Design the upper half of a drone's battery case. Datum: centre plane, y aft, z from the floor.

The lower half ends at z 20.5, from y -23.5 to 58. Up to y 44 its sides keep 0.2 mm inside the bay's. There they step out into two ears, 38.2 mm wide overall, narrow to 37.2 mm at y 45.6 and close in an arc through y 58. Its rim has a small ridge for ultrasonic welding, and 1.4 mm pins rise 1.8 mm at (±12.3, -11.2) and (±10, 49). The hull's bay, open at y 44, is 34.6 mm wide there with its roof at z 28.5, closing in at 0.6° forward. Its upper corners are bevelled by 3.2 mm so that the pack enters only one way up.

At the front end, on z 20.5, sit a power socket, 9 x 5.4 mm at x 0, and a micro-USB socket, 7.5 x 2.5 mm at x 10. A charging lamp is at (0, -9.3). The cell's top is at z 25.2, under 2.5 mm of soft foam.

The lower half's latch tongue hinges at y 55, its top at z 13.75. At y 44 it must be able to lift 0.8 mm, but never over 1 mm. The cell ends at y 43.1. Volume: 150,000.

ABS again suits a weld, since like melts into like. I injection-mould the lid with 1 mm walls and leave its rim flat for the ridge to melt against. The ears behind the bay's mouth are solid, up to 3 mm thick. So are the latch's post, 3.3 mm at its root, and the bosses above their holes, 3.6 mm. These spots cool last and may show sink marks, on the ears and on the top.

The top follows the bay's roof with about 0.25 mm to spare, and its long edges are bevelled to clear the bay's corners by 0.2 mm. Turned over, the pack puts its square edges against those bevels and stops at the mouth. The ceiling squeezes the foam to under 2 mm, which holds the cell down without a hard spot.

Four bosses take the pins and set the halves in line before welding. The front has a 10 x 5.7 mm opening for the power socket and one of 8.4 x 3.3 mm for USB. A 1.5 mm hole shows the lamp.

A post hangs from the ceiling behind the cell, down to z 14.7. It stops the tongue after 0.92 mm at y 44, so a strong thumb can't break the latch. Finger ribs on both sides of the tail help to pull the pack out.

CAD program (build123d, mm):

```python
"""Battery lid."""

import math
from build123d import *

DRAFT = 1.0                      # outer walls
RIB_DRAFT = 0.6                  # ribs, bosses, slides
MOUTH = 44
PACK_FRONT, PACK_END, PACK_SEAM, PACK_WALL, PACK_PLAY = -23.5, 58, 20.5, 1, 0.2
BAY_HALF, BAY_FLOOR, BAY_ROOF = 17.3, 12.3, 28.5     # at the mouth; the bay narrows forward by its draft
BAY_KEY = 3.2                                        # bevel of the bay's upper corners: upside down, the pack stops at the mouth
GRIP_ANGLES, GRIP_D, GRIP_H = (28, 34, 40, 46), 1.3, 6.5
LATCH_T = 1.4
LATCH_ROOT = 55
LATCH_STOP_Y = 45.5
LATCH_SWING = 4.7
PACK_BOARD_Y = -15.3
PACK_PINS = [(12.3, -11.2), (-12.3, -11.2), (10, 49), (-10, 49)]
USB_X = 10
CHARGE_LAMP_Y = 6


def tan(degrees):
    return math.tan(math.radians(degrees))


def polar(r, degrees):
    return r * math.cos(math.radians(degrees)), r * math.sin(math.radians(degrees))


def outline(points, z=0):
    return Face(Wire.make_polygon([(x, y, z) for x, y in points]))


def corners(x0, x1, y0, y1):
    return [(x0, y0), (x1, y0), (x1, y1), (x0, y1)]


def shrunk(points, by):
    """A polygon with every side moved inward."""
    turn = math.copysign(1, sum(a[0] * b[1] - a[1] * b[0] for a, b in zip(points, points[1:] + points[:1])))
    moved = []
    for k, p in enumerate(points):
        a, b = (Vector(p) - Vector(points[k - 1])).normalized(), (Vector(points[(k + 1) % len(points)]) - Vector(p)).normalized()
        mitre = (a + b) / (1 + a.dot(b)) * by * turn
        moved.append((p[0] - mitre.Y, p[1] + mitre.X))
    return moved


def rib(points, root, tip, draft=RIB_DRAFT):
    """A polygon drawn at its root, drafted toward its tip."""
    far = shrunk(points, abs(tip - root) * tan(draft))
    return Solid.make_loft([outline(points, root).outer_wire(), outline(far, tip).outer_wire()], ruled=True)


def boss(at, root, tip, d, draft=RIB_DRAFT):
    """A round boss, or the pin of a hole, with diameter d at its tip."""
    plane, height = Plane((*at, root), z_dir=(0, 0, tip - root)), abs(tip - root)
    return Solid.make_cone(d / 2 + height * tan(draft), d / 2, height, plane) if draft else Solid.make_cylinder(d / 2, height, plane)


def pin(at, z0, z1, d):
    return boss(at, z0, z1, d, 0)


def across(points, half=90):
    """A side view (y, z), run across the aircraft."""
    return Solid.extrude(Face(Wire.make_polygon([(-half, y, z) for y, z in points])), (2 * half, 0, 0))


def both_sides(solid):
    return [solid, solid.mirror(Plane.YZ)]


def bay_level(y, level, play=0.0):
    """Height of the bay's floor or roof at y."""
    inward = 1 if level == BAY_FLOOR else -1
    return level + inward * ((MOUTH - y) * tan(RIB_DRAFT) + play)


def bay_half(y):
    return BAY_HALF - (MOUTH - y) * tan(RIB_DRAFT)


def along_bay(section, start, end):
    """A solid from y to y through section(half width, height of the floor, height of the roof), which gives its points (x, z)."""
    return Solid.make_loft([Wire.make_polygon([(x, y, z) for x, z in section(bay_half(y), bay_level(y, BAY_FLOOR), bay_level(y, BAY_ROOF))]) for y in (start, end)], ruled=True)


def pack_outline(z, off, ears):
    """The case's plan at height z, moved in by off; with its ears, or as the room inside runs."""
    half, step = lambda y: bay_half(y) - PACK_PLAY, MOUTH + 0.05
    flank = [(half(PACK_FRONT) - 0.8, PACK_FRONT), (half(PACK_FRONT), PACK_FRONT + 0.8)]
    right = flank + ([(half(step), step), (BAY_HALF + 1.8, step), (BAY_HALF + 1.3, step + 1.5)] if ears else [(half(step + 3.2), step + 3.2)])
    points = [(x, y, z) for x, y in shrunk(right + [(0, PACK_END + 12)] + [(-x, y) for x, y in right[::-1]], off)]
    run = points[len(right) + 1:] + points[:len(right)]
    return Wire([*[Edge.make_line(a, b) for a, b in zip(run, run[1:])], Edge.make_three_point_arc(run[-1], (0, PACK_END - off, z), run[0])])


def pack_body(side, inset):
    """Upper (1) or lower (-1) half of the case: it tapers like its tunnel and ends in the shape of the tail; with an inset, the room in it."""
    level, step = BAY_ROOF if side > 0 else BAY_FLOOR, MOUTH + 0.05
    wires = [pack_outline(PACK_SEAM + side * high, inset + high * tan(DRAFT), not inset) for high in (0, 9)]
    skin = [(y, bay_level(y, level, PACK_PLAY * (side > 0) + 0.05 + inset)) for y in (-30, 60)]
    body, key = Solid.make_loft(wires, ruled=True) & across([(-30, PACK_SEAM - side), *skin, (60, PACK_SEAM - side)]), BAY_KEY + (PACK_PLAY + inset) * 1.5
    bevel = along_bay(lambda half, low, high: [(half + 1, high - key - 1), (half + 1, high + 1), (half - key - 1, high + 1)], PACK_FRONT - 1, step + inset)
    return body.cut(*both_sides(bevel)) if side > 0 else body


def finger_ribs(side):
    """On both ears of the pack, for thumb and finger."""
    half, rise = BAY_HALF + 1.3, PACK_END - MOUTH - 1.55
    r = (half ** 2 + rise ** 2) / (2 * rise)
    spots = [polar(r - 0.1, angle) for angle in GRIP_ANGLES]
    return [solid for x, y in spots for solid in both_sides(boss((x, y + PACK_END - r), PACK_SEAM, PACK_SEAM + side * GRIP_H, GRIP_D))]


def pack_floor(y):
    return bay_level(y, BAY_FLOOR, 0.05)


def pack_openings():
    """Ways to the power socket and to the micro-USB B socket (7.5 x 2.5)."""
    return [rib(corners(-5, 5, PACK_FRONT - 1, PACK_FRONT + 2), PACK_SEAM, PACK_SEAM + 5.7, 3),
            rib(corners(USB_X - 4.2, USB_X + 4.2, PACK_FRONT - 1, PACK_FRONT + 2), PACK_SEAM, PACK_SEAM + 3.3, 3)]


with BuildPart() as lid:
    add([pack_body(1, 0), *finger_ribs(1)])
    add([pack_body(1, PACK_WALL), *pack_openings()], mode=Mode.SUBTRACT)
    add([boss(at, bay_level(at[1], BAY_ROOF) - 0.8, PACK_SEAM + 0.1, 3.4, DRAFT) & pack_body(1, PACK_WALL / 2) for at in PACK_PINS])
    add([boss(at, PACK_SEAM, PACK_SEAM + 4.5, 1.4, DRAFT) for at in PACK_PINS], mode=Mode.SUBTRACT)
    # a post that stops the latch under the thumb; the window of the charging lamp
    front = LATCH_STOP_Y - 1.5
    add(boss((0, LATCH_STOP_Y), BAY_ROOF - 0.8, pack_floor(front) + LATCH_T + (LATCH_ROOT - front) * tan(LATCH_SWING) + 0.02, 3))
    add(pin((0, PACK_BOARD_Y + CHARGE_LAMP_Y), PACK_SEAM + 4, BAY_ROOF, 1.5), mode=Mode.SUBTRACT)

result = lid.part
```
